This half of a pair of wafer tweezers goes behind a 100 mm wafer, 0.525 mm thick, and stops its rim so that no more than 6.5 mm of the wafer is covered; its leading edge may be 0.15 mm thick at most. Measured from the tip, and outward from the plane of the heel joint, the opposite leaf lies against it from 111 to 125 mm, with an R5 end, joined at 114 and 122 mm; at rest the wafer face stands 7.1 mm out at the tip and falls 1.6° toward the heel, and when shut it meets four fingers spread over 12 mm, whose head runs 3 mm above their soles from 4.7 mm back. A thumb at 67 mm must swing the tip in 4.4 mm with 3 N at most and can reach 70 N, in water, isopropanol and acetone, on 8,000 tools a year.

The tip has to move easily and then clamp hard, so the leaf needs a soft spring and a stiff arm in one piece. Cold coining 316L strip gives both: 0.55 mm at the spring, 1.9 mm at the grip and 0.5 mm at the jaw. At 8,000 a year the dies are justified, and the last blow also hardens the spring.

The outward set is a curve of 250 mm radius. Pressed flat it reaches 193,000 × 0.55 / 500 = 212 MPa, above annealed 316L's 170 MPa but well below the 515 MPa expected after coining. Closing takes about 1.6 N.

The jaw steps outward 2.5 mm, which stays below the opposite head at 3 mm. The step stops the rim 5.7 mm from the edge, and at 86° a rim climbs it only if friction is under 0.07. A 15° bevel, ground on the back, leaves a 0.1 mm edge and keeps the wafer side flat. Grooves 0.15 mm deep cross the grip.

The part in FreeCAD (millimetres):

```python
"""Paddle leaf."""

import FreeCAD as App
import Part
from FreeCAD import Vector
from math import copysign, radians, sin, sqrt, tan

LENGTH = 125
HEAD_W, HEAD_X = 12, 9.5
HEEL_R = 5
HEEL_X = LENGTH - HEEL_R
TRIM = 1  # flash round the outline, cut off
EDGE = [(14, 2, 12), (26, 1.6, 100), (66, 4.3, 200), (92, 3.9, 200), (118, HEEL_R, 60)]
GRIP_X, GRIP_L = 67, 39
GROOVES, GROOVE_R, GROOVE_DEPTH = 39, 0.3, 0.15
ROOT_X, SET, SET_R = 104, 3.3, 250
BOW, BOW_R = 1.1, 100  # the arm turns back at mid grip, so that the grips stay apart on a clamped wafer
JAW_T, NECK_T, GRIP_T, SPRING_T = 0.5, 1.6, 1.9, 0.55
GRIP_FROM, GRIP_TO, SPRING_X = 46, 88, 96
BACK = [(HEAD_X, JAW_T, 20), (21, NECK_T, 100), (GRIP_FROM, GRIP_T, 50), (GRIP_X, GRIP_T, BOW_R + GRIP_T),
        (GRIP_TO, GRIP_T, 10), (SPRING_X, SPRING_T, 20)]
PADDLE_STEP = (5.7, 2.5, 86)  # outward, and too steep for a wet wafer's rim to climb
BEND_R = 0.5
TOE = 0.6  # each jaw leans in at its tip, and springs flat on the wafer at the working pinch of 7 to 10 N
JAW_SLOPE = SET - BOW - TOE
CORNER_R = 0.3
BEVEL, LAND = 15, 0.1  # leading edge, ground on the back of the paddle


def crossing(centre_1, r_1, centre_2, r_2, side, near):
    """The point nearest to near where two circles cross; side is any other direction in their plane."""
    axis = centre_2 - centre_1
    distance = axis.Length
    axis.normalize()
    along = (r_1 ** 2 - r_2 ** 2 + distance ** 2) / (2 * distance)
    offset = (side - axis * side.dot(axis)).normalize() * sqrt(r_1 ** 2 - along ** 2)
    foot = centre_1 + axis * along
    return min(foot + offset, foot - offset, key=lambda p: (p - near).Length)


def fillet_polyline(points, radii):
    """The edges of an open polyline, with a radius at each inner corner; arcs too long for a side end where they cross."""
    arcs = []
    for before, corner, after, r in zip(points, points[1:], points[2:], radii):
        a = (before - corner).normalize()
        b = (after - corner).normalize()
        half = a.getAngle(b) / 2
        first = corner + a * (r / tan(half))
        last = corner + b * (r / tan(half))
        centre = corner + (a + b).normalize() * (r / sin(half))
        if arcs and (first - arcs[-1][1]).dot(a) > 0:
            _, end, previous_centre, previous_r = arcs[-1]
            first = crossing(previous_centre, previous_r, centre, r, a, (first + end) * 0.5)
            arcs[-1][1] = first
        arcs.append([first, last, centre, r])

    edges, start = [], points[0]
    for first, last, centre, r in arcs:
        if (first - start).Length > 1e-6:
            edges.append(Part.LineSegment(start, first).toShape())
        middle = centre + ((first - centre) + (last - centre)).normalize() * r
        edges.append(Part.Arc(first, middle, last).toShape())
        start = last
    edges.append(Part.LineSegment(start, points[-1]).toShape())
    return edges


def arm(x, z):
    """A point of the straight leaf in side view, after the bow and the set have turned it."""
    middle, root = Vector(GRIP_X, 0, 0), Vector(ROOT_X, 0, 0)
    bow = App.Rotation(Vector(0, -1, 0), BOW if x < GRIP_X else 0)
    bowed = middle + bow.multVec(Vector(x, 0, z) - middle)
    return root + App.Rotation(Vector(0, -1, 0), -SET).multVec(bowed - root)


def jaw(step_x, height, angle):
    """Tip, foot and knee of a jaw on its inner and on its outer face, and the inner face's bend radii."""
    foot = step_x - abs(height) / tan(radians(angle))
    shift = copysign(JAW_T * tan(radians(angle / 2)), height)
    tip = height - (foot + TRIM) * tan(radians(TOE))
    inner = [arm(-TRIM, tip), arm(foot, height), arm(step_x, 0)]
    outer = [arm(-TRIM, tip + JAW_T), arm(foot + shift, height + JAW_T), arm(step_x + shift, JAW_T)]
    return inner, outer, sorted([BEND_R, BEND_R + JAW_T], reverse=height < 0)


def wafer_face(step):
    """The polished face of a jaw: origin at the tip, x toward the heel, z into the metal."""
    foot = jaw(*step)[0][1]
    return App.Placement(Vector(0, 0, foot.z + foot.x * tan(radians(JAW_SLOPE))),
                         App.Rotation(Vector(0, 1, 0), JAW_SLOPE))


def bevel_face():
    """The back of the paddle's leading edge; z points out of the metal."""
    return wafer_face(PADDLE_STEP) * App.Placement(Vector(0, 0, LAND), App.Rotation(Vector(0, 1, 0), -BEVEL))


def side_view(inner_jaw, outer_jaw, bends):
    """The section along a leaf, running past both ends."""
    end = LENGTH + TRIM
    inner = [*inner_jaw, arm(GRIP_X, 0), Vector(ROOT_X, 0, 0), Vector(end, 0, 0)]
    outer = [*outer_jaw, *[arm(x, t) for x, t, _ in BACK], Vector(ROOT_X, 0, SPRING_T), Vector(end, 0, SPRING_T)]
    edges = fillet_polyline(inner, [*bends, BOW_R, SET_R + SPRING_T])
    edges.append(Part.LineSegment(inner[-1], outer[-1]).toShape())
    edges += reversed(fillet_polyline(outer, [*bends[::-1], *[r for _, _, r in BACK], SET_R]))
    edges.append(Part.LineSegment(outer[0], inner[0]).toShape())
    return Part.Face(Part.Wire(edges))


def plan_view():
    """The outline of a leaf."""
    edges = fillet_polyline([Vector(0, 0, 0), Vector(0, HEAD_W / 2, 0), Vector(HEAD_X, HEAD_W / 2, 0)], [CORNER_R])
    edges += fillet_polyline([Vector(HEAD_X, HEAD_W / 2, 0), *[Vector(x, y, 0) for x, y, _ in EDGE],
                              Vector(HEEL_X, HEEL_R, 0)],
                             [r for _, _, r in EDGE])
    edges.append(Part.Arc(Vector(HEEL_X, HEEL_R, 0),
                          Vector(HEEL_X + HEEL_R / sqrt(2), HEEL_R / sqrt(2), 0),
                          Vector(LENGTH, 0, 0)).toShape())
    edges += [e.mirror(Vector(0, 0, 0), Vector(0, 1, 0)) for e in reversed(edges)]
    return Part.Face(Part.Wire(edges))


def leaf(step):
    """The formed section, grooved and cut to its outline."""
    across = Vector(0, HEAD_W, 0)
    up = Vector(0, 0, HEAD_W)
    section = side_view(*jaw(*step)).translated(across * -1).extrude(across * 2)
    grooves = []
    for i in range(GROOVES):
        centre = arm(GRIP_X + GRIP_L * (i / (GROOVES - 1) - 0.5), GRIP_T + GROOVE_R - GROOVE_DEPTH)
        grooves.append(Part.makeCylinder(GROOVE_R, 2 * HEAD_W, centre - across, Vector(0, 1, 0)))
    outline = plan_view().translated(up * -1).extrude(up * 2)
    return section.cut(grooves).common(outline)


formed = leaf(PADDLE_STEP)
ground = Part.makeBox(HEAD_X + TRIM, 2 * HEAD_W, HEAD_W, Vector(-TRIM, -HEAD_W, 0))
ground = ground.transformed(bevel_face().toMatrix())

result = formed.cut(ground).removeSplitter()
Part.show(result)
```
